The flight electronics of a multirotor sit in a round drum, 184.6 mm inside and 36 mm high, on the hub's top plate. I need the deck they are taped to. Rotor vibration of up to 97 Hz must not reach the gyros directly.

From the drum's centre:
- four foam pads, 16 mm across and 6 mm high, at (±42, ±42), carry the deck;
- the flight controller, 50 x 44 x 17 mm, lies in the middle;
- receivers, 20 x 44 mm, lie at (±49, 0);
- regulators lie at (±22, 50), 36 x 18 mm, and at (0, -50), 50 x 18 mm;
- a modem, 26 x 20 mm, lies at (43, -47);
- leads come up through two slots in the hub plate, 46 x 12 mm, at (0, ±32).

The modules weigh 168 g together. Build 25 a year.

All modules share one deck on foam, so the gyros float together with the rest of the mass and no lead from module to module pulls on them. The deck is routed from 2 mm phenolic laminate: flat for the tape, light, and an insulator under the circuit boards.

A square of 124 mm holds every module, the outermost of which reach 59 mm from the centre lines. With 14 mm corner radii the corners reach 82 mm out, which leaves 10 mm to the drum's wall, so the deck can move on its foam without touching.

Two slots of 46 x 12 mm lie straight above those in the hub plate, and leads drop through both without a bend. They fall between the controller, which ends at y = 22, and the regulators, which begin at y = 41. There are no screw holes: a screw would bridge the foam.

The model, in CadQuery:

```python
"""Avionics deck."""

import cadquery as cq

DECK = 124
DECK_T = 2
LOOM_SLOT = (32, 46, 12)

deck = (
    cq.Workplane("XY")
    .box(DECK, DECK, DECK_T, centered=(True, True, False))
    .edges("|Z")
    .fillet(14)
    .faces(">Z")
    .workplane(origin=(0, 0, DECK_T))
    .pushPoints([(0, LOOM_SLOT[0]), (0, -LOOM_SLOT[0])])
    .slot2D(*LOOM_SLOT[1:])
    .cutThruAll()
)

result = deck
```
